We need the middle housing of a servo motor. It holds the stator, joins two end shields and sheds about 415 W into air blown along its outside.

Measure from the front face, back along the shaft. The stator is 175.08 mm across and lies from 50 to 230 mm. The shields' joint faces are 280 mm apart; each has a 175.93 mm spigot, 9 mm long, with an O-ring standing proud of it, and a 4 mm dowel at (93.5, 0). M8 screws enter at (±90.5, ±42) at both ends, and also at (±42, ±90.5) in front. The stator has two notches along its full length, 4.4 mm wide and 3.2 mm deep, at 5° and 185° anticlockwise from the dowel, seen from the front.

Side covers leave a space 202 wide and 185 high, open over the middle 106 mm at top and bottom. Each is held by M6 screws at heights ±42, 55 and 229 mm back, and seats 101 mm from centre.

Peak torque on the stator is 96 N m, also at 100 °C. Keep it light. 600 a year.

The section is the same from end to end, so I extrude it in 6063-T6. One die gives the tube, the screw rails and the fins, and the alloy conducts heat well.

The tube is 198 mm outside. Each corner has four parallel fins, 3.5 mm thick, reaching to within 2 to 4 mm of the covers. Eight rails give the M8 screws full metal, and the side rails also seat the covers.

The die leaves a 172 mm bore. Boring it to 175 mm from the front leaves a 1.5 mm shoulder at 230 mm, which stops the stator. Both ends are bored to 176 mm, with a 2 mm ramp that eases the O-ring in.

The stator's interference is 0.08 mm. Aluminium outgrows steel by that much in 0.08 / (175 × 11e-6) = 42 K, so it can't hold torque at 100 °C. Four radial M6 threads take dog-point screws into the stack, and two more stop its front. All six lie under the covers. Their threads run through the wall into the sealed space, so the screws are set with threadlocker, which also seals them.

The model, in CadQuery:

```python
"""Frame.

Z is 0 at the front face and negative toward the rear; Y up; X to the right, seen from the front.
STACK_Z and SHROUD_SCREW_Z count from the motor's flange face, FRONT_L ahead of the front face.
"""

import math
import cadquery as cq

PITCH = {3: 0.5, 4: 0.7, 5: 0.8, 6: 1, 8: 1.25, 10: 1.5, 12: 1.75}
FRONT_L = 67
TIE = 8
TIE_OUT = 90.5
TIE_ACROSS = 42
TIE_DEPTH = 19
REGISTER_D = 176
SPIGOT_L = 9
RAMP_H, RAMP_L = 0.7, 2  # 20 degree lead-in for the O-ring
DOWEL_D = 4
DOWEL_X = 93.5
DOWEL_DEPTH = 5
FRAME_L, TUBE_R = 280, 99
RAIL_FROM, SIDE_RAIL_TO, TOP_RAIL_TO, SIDE_RAIL_OUT = 33, 50, 52, 101
FIN_T, FINS = 3.5, {-18.8: 108, -6.3: 120, 6.3: 130, 18.8: 119}  # offset from the diagonal: reach along it
FRAME_BORE = 172
SHROUD_SCREW = 6
SHROUD_SCREW_Z = (-122, -296)
SHROUD_TAP = 14
STACK_Z, STACK_L = -117, 180
STATOR_D = 175
LOCK = 6
DOG_D = 4
LOCK_TURN = 5
STOP_TURN = -10
SIDES = (1, -1)


def polar(radius, angle):
    return radius * math.cos(math.radians(angle)), radius * math.sin(math.radians(angle))


def four(x, y):
    return [(x, y), (-x, y), (-x, -y), (x, -y)]


SIDE_TIES = four(TIE_OUT, TIE_ACROSS)
TIES = SIDE_TIES + four(TIE_ACROSS, TIE_OUT)


def ring(points):
    """A body of revolution about Z through (radius, z) points."""
    return cq.Workplane("XZ").polyline(points).close().revolve(360, (0, 0, 0), (0, 1, 0))


def tap_drill(d):
    return round(d - PITCH[d] + 0.01, 1)


def drill_depth(d, depth):
    return depth + 3 * PITCH[d]


def tapped(body, plane, places, d, depth):
    """Blind threads, with the tap drill's hole running on below them."""
    return (
        body.copyWorkplane(cq.Workplane(plane))
        .pushPoints(places)
        .cboreHole(tap_drill(d), d, depth, drill_depth(d, depth))
    )


def drilled(body, plane, place, d, depth):
    """A flat-bottomed hole."""
    return body.copyWorkplane(cq.Workplane(plane)).pushPoints([place]).hole(d, depth)


def extrusion():
    """The extruded section: a tube with eight screw rails and four fins at each corner."""
    side_rails = (
        cq.Workplane("XY")
        .pushPoints([(0, side * (RAIL_FROM + SIDE_RAIL_TO) / 2) for side in SIDES])
        .rect(2 * SIDE_RAIL_OUT, SIDE_RAIL_TO - RAIL_FROM)
        .extrude(-FRAME_L)
        .edges("|Z")
        .fillet(2)
    )
    top_rails = (
        cq.Workplane("XY")
        .pushPoints([(side * (RAIL_FROM + TOP_RAIL_TO) / 2, 0) for side in SIDES])
        .rect(TOP_RAIL_TO - RAIL_FROM, 2 * TUBE_R)
        .extrude(-FRAME_L)
        .edges("|Z")
        .fillet(2)
    )
    body = cq.Workplane("XY").circle(TUBE_R).extrude(-FRAME_L).union(side_rails).union(top_rails)
    for side in SIDES:
        for across, reach in FINS.items():
            for way in SIDES:
                fin = (
                    cq.Workplane("XY")
                    .transformed(rotate=(0, 0, side * 45))
                    .pushPoints([(way * reach / 2, -side * way * across)])
                    .slot2D(reach, FIN_T)
                    .extrude(-FRAME_L)
                )
                body = body.union(fin)

    def at_root(edge):
        c = edge.Center()
        return abs(math.hypot(c.x, c.y) - TUBE_R) < 1e-3 and min(abs(c.x), abs(c.y)) > 1

    body = body.edges("|Z").filter(at_root).fillet(1)
    return body.cut(cq.Workplane("XY").circle(FRAME_BORE / 2).extrude(-FRAME_L))


SEAT_FROM, SEAT_TO = STACK_Z + FRONT_L, STACK_Z - STACK_L + FRONT_L
SHROUD_HOLES = [(side * TIE_ACROSS, z + FRONT_L) for z in SHROUD_SCREW_Z for side in SIDES]
LOCKS = [*[(LOCK_TURN + half, SEAT_FROM - STACK_L * share) for half in (0, 180) for share in (0.25, 0.75)],
         *[(STOP_TURN + half, SEAT_FROM + DOG_D / 2) for half in (0, 180)]]

register, seat, end = REGISTER_D / 2, STATOR_D / 2, -FRAME_L
front_face = cq.Plane(origin=(0, 0, 0), xDir=(1, 0, 0), normal=(0, 0, 1))
rear_face = cq.Plane(origin=(0, 0, end), xDir=(1, 0, 0), normal=(0, 0, -1))

frame = extrusion()
# Stator seat with its shoulder, and a register at each end
frame = frame.cut(ring([(0, 0), (register + RAMP_H, 0), (register, -RAMP_L), (register, SEAT_FROM + 2), (seat, SEAT_FROM + 2), (seat, SEAT_TO), (0, SEAT_TO)]))
frame = frame.cut(ring([(0, end), (register + RAMP_H, end), (register, end + RAMP_L), (register, end + SPIGOT_L + 1), (0, end + SPIGOT_L + 1)]))
frame = tapped(frame, front_face, TIES, TIE, TIE_DEPTH)
frame = tapped(frame, rear_face, SIDE_TIES, TIE, TIE_DEPTH)
for face in (front_face, rear_face):
    frame = drilled(frame, face, (DOWEL_X, 0), DOWEL_D, DOWEL_DEPTH)
for side in SIDES:
    rail_face = cq.Plane(origin=(side * SIDE_RAIL_OUT, 0, 0), xDir=(0, side, 0), normal=(side, 0, 0))
    frame = tapped(frame, rail_face, SHROUD_HOLES, SHROUD_SCREW, SHROUD_TAP)
# Threads of the stator's lock screws, under the shrouds
for turn, z in LOCKS:
    outside = cq.Plane(origin=(*polar(TUBE_R + 1, turn), z), xDir=(0, 0, 1), normal=(*polar(1, turn), 0))
    frame = drilled(frame, outside, (0, 0), LOCK, TUBE_R - seat + 2)

result = frame
```
